Rear shell of a palm-sized indoor desk robot, 400 a year. Origin: on the desk under the middle of the face; y back, z up.

- Front cover: 46 mm square, R10, shoulder at y = 5. Its 41.4 mm square spigot ends at y = 8, with pilots for ST2.2 × 9.5 screws at x ±16.5, z 6.5 and 39.5, and a notch 4.8 mm wide and 2 mm long, up to z = 3.5, at bottom centre.
- Circuit board: 41.4 × 31.8 × 1 mm, underside z = 10.1, rear edge y = 40; at x −8 a tab 12.6 mm wide runs on to y = 40.8. USB shell 8.9 × 3.3 mm at x −8, z 12.7, flush with the back at y = 42. Switch knob, 2 mm square, at x 3.5 ±1, z 13.5, ending at y = 41.9. A sounder stands on it; leads loop above it.
- Pouch cell, 32 × 20 × 6 mm, on a 1 mm pad; it swells.
- Touch board, 15 × 11 mm, sensing through the roof.

A hand leans on the roof with 100 N.

Everything but the cover's screws enters from the front, so the body is a cup with 2 mm walls. It is printed in PLA on its back: posts, rails and shelf then grow from the back wall without support.

Four corner posts end at y = 8 and seat the cover, leaving a 0.4 mm seam. Screw wells of 4.8 mm run in from the back and leave 3.4 mm under each head, so 6.1 mm of screw enters the cover. A floor rib fits the notch and sets which way up the cover goes.

The board rests on the lower posts, in 1.4 mm grooves under rails that grip 1 mm of each edge. The shelf, at z = 27.5, keeps the cell off the solder; 8.4 mm up to the upper posts leaves 1.4 mm for swelling.

The roof thins to 1.2 mm over the touch board only, in a recess with 45° sides that print unsupported. The switch slot flares into a fingertip dish, and seven 2 mm holes let the sound out.

The part in FreeCAD (millimetres):

```python
"""Body."""

import FreeCAD as App
import Part
from FreeCAD import Vector

SIDE, DEPTH, CORNER_R = 46, 42, 10
MID = SIDE / 2
COVER_DEPTH = 5
SEAM = 0.4  # the dark gap between cover and body
WALL, RIB, LEAD_IN, BREAK = 2, 1.2, 0.4, 0.3
PLAY = 0.3  # a side, wherever something slides into a print
INNER = SIDE - 2 * WALL
BACK = DEPTH - WALL
LIP_LENGTH, LIP_KEY_W, LIP_KEY_L = 3, 4, 1.6
LIP_END = COVER_DEPTH + LIP_LENGTH
RIM = COVER_DEPTH + SEAM
SCREW_GRIP = 3.4
SCREW_CLEAR = 2.6
SCREW_HEAD_D = 4.2
COVER_SCREW_SPAN, LAYER = 33, 0.2
SCREW_WELL = SCREW_HEAD_D + 2 * PLAY
POST = (COVER_SCREW_SPAN - SCREW_WELL) / 2 - RIB  # from the middle to a corner post's face
PCB_T = 1
RAIL_GRIP = 1
GROOVE = 1.4
CONTROL_Z = MID - POST
USB_H = 3.26
USB_R = 1.3
USB_X, USB_OVERHANG, USB_TAB_W = -8, 1.2, 11
USB_TAB_L = WALL - USB_OVERHANG
PORT_W, PORT_H = 9.8, 4
SWITCH_H = 4.7
SWITCH_X = 3.5
SLOT_W = 7
SLOT_H = 4
DISH_DEEP = 1.6
SWITCH_Z = CONTROL_Z + PCB_T + SWITCH_H / 2
SOUND_HOLE, SOUND_PITCH, SOUND_HOLES, SOUND_Z = 2, 4, 7, 21.5
TOUCH_W = 15
TOUCH_L = 11
ROOF_T = 1.2
TOUCH_Y = DEPTH / 2
SHELF_Z, SHELF_T, SHELF_L, BAY_W, BAY_H = 27.5, 1.6, 20, 34, 4

Y_AXIS = Vector(0, 1, 0)


def block(x, z, width, height, front, back):
    """A block centred on (x, z), from front to back."""
    return Part.makeBox(width, back - front, height, Vector(x - width / 2, front, z - height / 2))


def rounded_block(x, z, width, height, radius, front, back):
    """A block whose four edges from front to back are rounded."""
    solid = block(x, z, width, height, front, back)
    return solid.makeFillet(radius, [e for e in solid.Edges if e.BoundBox.YLength > 0.01])


def outline(inset, front, back):
    """The cube's section, so far inside its skin, from front to back."""
    return rounded_block(0, MID, SIDE - 2 * inset, SIDE - 2 * inset, CORNER_R - inset, front, back)


def edges_at(shape, y):
    return [e for e in shape.Edges
            if abs(e.CenterOfMass.y - y) < 0.01 and all(abs(v.Y - y) < 0.01 for v in e.Vertexes)]


def inner_edges(face):
    """The edges of the openings in a face."""
    return [e for w in face.Wires if not w.isSame(face.OuterWire) for e in w.Edges]


# Cup
body = outline(0, RIM, DEPTH)
body = body.makeChamfer(LEAD_IN, edges_at(body, DEPTH))
body = body.cut(outline(WALL, RIM, BACK))
front_face = min(body.Faces, key=lambda f: f.CenterOfMass.y)
body = body.makeChamfer(LEAD_IN, inner_edges(front_face))

# Corner posts, on whose ends the cover seats, and the rails that hold the board down on the lower two
post_at = (MID + POST) / 2
posts = [rounded_block(sx * post_at, MID + sz * post_at, MID - POST, MID - POST, RIB, LIP_END, BACK)
         for sx in (-1, 1) for sz in (-1, 1)]
rails = [block(sx * INNER / 2, CONTROL_Z + GROOVE + RIB / 2, 2 * (RAIL_GRIP + PLAY), RIB, LIP_END, BACK)
         for sx in (-1, 1)]
limit = outline(WALL / 2, LIP_END, BACK)
body = body.multiFuse([s.common(limit) for s in posts + rails]).removeSplitter()

# The grooves have a flared mouth, and the board's tab enters the back wall
groove_z = CONTROL_Z + GROOVE / 2
flare = GROOVE / 2 + LEAD_IN
mouth = Part.Face(Part.makePolygon([
    Vector(-INNER / 2, LIP_END + flare, groove_z),
    Vector(-INNER / 2, LIP_END, groove_z + flare),
    Vector(-INNER / 2, LIP_END - flare, groove_z),
    Vector(-INNER / 2, LIP_END, groove_z - flare),
    Vector(-INNER / 2, LIP_END + flare, groove_z),
])).extrude(Vector(INNER, 0, 0))
body = body.cut(mouth).removeSplitter()
tab = block(USB_X, groove_z, USB_TAB_W + 2 * (USB_TAB_L + PLAY), GROOVE + 2 * PLAY,
            BACK, BACK + USB_TAB_L + PLAY)
body = body.cut(tab).removeSplitter()

# A rib along the floor is the cover's key
key = block(0, WALL + RIB / 2, LIP_KEY_W, RIB, LIP_END - LIP_KEY_L, BACK)
body = body.fuse(key).removeSplitter()

# The cell's shelf, from wall to wall, with a cheek at each end of the cell
shelf_front = BACK - SHELF_L
shelf = block(0, SHELF_Z - SHELF_T / 2, INNER, SHELF_T, shelf_front, BACK)
cheeks = [block(sx * (BAY_W + RIB) / 2, SHELF_Z + BAY_H / 2, RIB, BAY_H, shelf_front, BACK)
          for sx in (-1, 1)]
shelf = shelf.multiFuse(cheeks).removeSplitter()
body = body.fuse(shelf).removeSplitter()
body = body.makeChamfer(LEAD_IN, [e for e in edges_at(body, shelf_front)
                                  if abs(e.CenterOfMass.x) < BAY_W / 2 + 0.01
                                  and e.CenterOfMass.z > SHELF_Z - 0.01])

# Wells for the cover's screws. Each closes over a slot and then a square, one layer each, so that its floor prints as short bridges
floor = LIP_END + SCREW_GRIP
screws = [(sx * COVER_SCREW_SPAN / 2, MID + sz * COVER_SCREW_SPAN / 2) for sx in (-1, 1) for sz in (-1, 1)]
wells = [Part.makeCylinder(SCREW_WELL / 2, DEPTH - floor, Vector(x, floor, z), Y_AXIS) for x, z in screws]
shanks = [Part.makeCylinder(SCREW_CLEAR / 2, SCREW_GRIP, Vector(x, LIP_END, z), Y_AXIS) for x, z in screws]
squares = [block(x, z, SCREW_CLEAR, SCREW_CLEAR, floor - 2 * LAYER, floor) for x, z in screws]
slots = [Part.makeCylinder(SCREW_WELL / 2, LAYER, Vector(x, floor - LAYER, z), Y_AXIS).common(
             block(x, z, SCREW_CLEAR, 2 * SCREW_WELL, floor - LAYER, floor)) for x, z in screws]
for tools in (wells, shanks, squares, slots):
    body = body.cut(tools).removeSplitter()

# Openings in the back for the USB socket and the sound
openings = [rounded_block(USB_X, CONTROL_Z + PCB_T + USB_H / 2, PORT_W, PORT_H, USB_R + PLAY, BACK, DEPTH)]
for i in range(SOUND_HOLES):
    x = (i - (SOUND_HOLES - 1) / 2) * SOUND_PITCH
    openings.append(Part.makeCylinder(SOUND_HOLE / 2, WALL, Vector(x, BACK, SOUND_Z), Y_AXIS))
body = body.cut(openings).removeSplitter()
back_face = max(body.Faces, key=lambda f: f.CenterOfMass.y)
body = body.makeChamfer(BREAK, inner_edges(back_face))

# The knob's slot opens into a dish for the fingertip; the back round it takes a fall
body = body.cut(rounded_block(SWITCH_X, SWITCH_Z, SLOT_W, SLOT_H, 1, BACK, DEPTH)).removeSplitter()
body = body.makeChamfer(DISH_DEEP, [e for e in edges_at(body, DEPTH)
                                    if abs(e.CenterOfMass.x - SWITCH_X) < SLOT_W / 2 + 0.01
                                    and abs(e.CenterOfMass.z - SWITCH_Z) < SLOT_H / 2 + 0.01])

# The roof is thinned over the touch electrode; the recess's sides slope, to print without support
recess = WALL - ROOF_T
sections = []
for z, grow in ((SIDE - WALL, PLAY + recess), (SIDE - ROOF_T, PLAY)):
    x, y = TOUCH_W / 2 + grow, TOUCH_L / 2 + grow
    sections.append(Part.makePolygon([
        Vector(-x, TOUCH_Y - y, z),
        Vector(x, TOUCH_Y - y, z),
        Vector(x, TOUCH_Y + y, z),
        Vector(-x, TOUCH_Y + y, z),
        Vector(-x, TOUCH_Y - y, z),
    ]))
body = body.cut(Part.makeLoft(sections, True, True)).removeSplitter()

result = body
Part.show(result)
```
